- Seals a wheel drive's mount against the side of a mower's plastic tub, just behind the wheel, where wet grass and hose water arrive.
- Datum: the wheel axis.
- Tub: a round hole of 48.6 mm with a flat ring round it, 54 mm outside, and a flat boss opposite each collar.
- Mount: flat flange of 60 × 54 mm with 6 mm corners, and a 48 mm spigot that enters the hole.
- Four collars of 7 mm stand on the flange at ±24 and ±21 mm. They meet the tub and hold the two faces 1.2 mm apart.
- No motion; opened only for repair.
- 40,000 a year.

The collars fix the gap at 1.2 mm, so the thickness sets the squeeze. Sheet of 1.5 mm is pressed by a fifth, enough to seal without bending the flange between its screws. EPDM stands up to water and weather.

The outline follows the flange. The middle hole is 48 mm, so the spigot centres the gasket. The collar holes are 7.5 mm, which leaves 0.25 mm all round, and no rubber gets caught under a collar. The tub's ring presses a band of (54 - 48.6) / 2 = 2.7 mm round the hole, which does the sealing. Outside the collars 2.25 mm remains.

A flat piece with five round holes needs only a steel-rule die.

The part in CadQuery (millimetres):

```python
"""Mount gasket."""

import cadquery as cq

SEAT_HOLE = 48
STOP_COLLAR = 7
MOUNT_SCREWS = [(sx * 24, sz * 21) for sx in (1, -1) for sz in (1, -1)]

result = (
    cq.Workplane("XY")
    .rect(60, 54)
    .extrude(1.5)
    .edges("|Z")
    .fillet(6)
    .faces(">Z")
    .workplane(origin=(0, 0, 0))
    .hole(SEAT_HOLE)
    .pushPoints(MOUNT_SCREWS)
    .hole(STOP_COLLAR + 0.5)
)
```
